- Sun gear of a first planetary stage, driven directly by a motor shaft.
- Shaft nose: 5.97 mm across and 7 mm long, with a flat 2.485 mm from the axis. It starts at a shoulder, z = 0.
- Three planets of 18 teeth, module 0.7, 20°, sit 12.6 mm from the axis at z = 1.5 to 7.5. Their teeth are thinned by 0.04 mm; each mesh should have 0.08 mm of play.
- The planet carrier turns at z = 7.6 and must not be touched.
- Behind the planets the pinion passes through a 16 mm hole in a washer.
- Torque up to 0.33 N m in both directions, about 1,950 rpm at rated load, 5,000 hours in grease.
- The motor is pushed into the assembled gearbox, so the pinion finds its mesh unseen, front end first.
- 1,500 pieces a year.

A centre distance of 12.6 mm with 18-tooth planets of module 0.7 leaves 18 teeth for the pinion. That is just above the 17 at which a 20° hob starts to undercut. Each tooth is thinned by 0.04 mm, its half of the play.

Each mesh carries 330/(3 x 6.3) = 17.5 N over 5.5 mm of shared width. Contact pressure is about 0.418 x √(18.6 x 210,000/(5.5 x 1.08)) = 340 MPa at most, and the teeth mesh over a billion times, so the flanks need a hard skin.

The flatted bore is broached and cannot simply be ground true afterwards. Nitriding distorts little, so teeth and bore are finished before it.

The bore is 6 mm with its flat 2.5 mm from the axis, 0.03 mm of play for retaining compound. The flat carries the torque, and 2.4 mm of steel remains under the tooth roots.

At 7 mm wide, the pinion stops 0.6 mm short of the carrier. Only the front tooth ends are chamfered, by 0.5 mm, because only they lead into mesh.

CAD program (CadQuery, mm):

```python
"""Motor pinion."""

import math
import cadquery as cq

MODULE = 0.7
SUN_Z = 18
BACKLASH = 0.04
TOOTH_CHAMFER = 0.5  # leads the teeth into mesh
PINION_W = 7
PINION_BORE = 6
PINION_FLAT = 2.5


def polar(r, angle):
    return r * math.cos(math.radians(angle)), r * math.sin(math.radians(angle))


def gear_outline(teeth, addendum=1, dedendum=1.25, thinner=BACKLASH):
    """Involute teeth; the first stands on +x."""
    pitch, pressure = MODULE * teeth / 2, math.radians(20)
    base, root, tip = pitch * math.cos(pressure), pitch - dedendum * MODULE, pitch + addendum * MODULE
    involute = lambda a: math.tan(a) - a
    half = lambda r: math.degrees((math.pi * MODULE / 2 - thinner) / (2 * pitch) + involute(pressure) - involute(math.acos(base / r)))
    step = 360 / teeth
    radii = [base + (tip - base) * i / 4 for i in range(5)]
    outline = cq.Workplane("XY").moveTo(*polar(root, -half(base)))
    for a in (step * i for i in range(teeth)):
        outline = (
            outline.lineTo(*polar(base, a - half(base)))
            .spline([polar(r, a - half(r)) for r in radii[1:]], includeCurrent=True)
            .threePointArc(polar(tip, a), polar(tip, a + half(tip)))
            .spline([polar(r, a + half(r)) for r in radii[-2::-1]], includeCurrent=True)
            .lineTo(*polar(root, a + half(base)))
            .threePointArc(polar(root, a + step / 2), polar(root, a + step - half(base)))
        )
    return outline.close()


def spur_gear(teeth, width):
    """The teeth are chamfered at the top."""
    tips, outline = MODULE * (teeth + 2), gear_outline(teeth, addendum=1.1)
    return (
        cq.Workplane("XY")
        .circle(tips / 2)
        .extrude(width)
        .faces(">Z")
        .chamfer(TOOTH_CHAMFER)
        .intersect(outline.extrude(width))
    )


def flatted_hole(d, flat):
    half_chord = math.sqrt((d / 2) ** 2 - flat**2)
    return (
        cq.Workplane("XY")
        .moveTo(flat, -half_chord)
        .threePointArc((-d / 2, 0), (flat, half_chord))
        .close()
    )


teeth = spur_gear(SUN_Z, PINION_W)
pinion = teeth.cut(flatted_hole(PINION_BORE, PINION_FLAT).extrude(PINION_W))

result = pinion
```
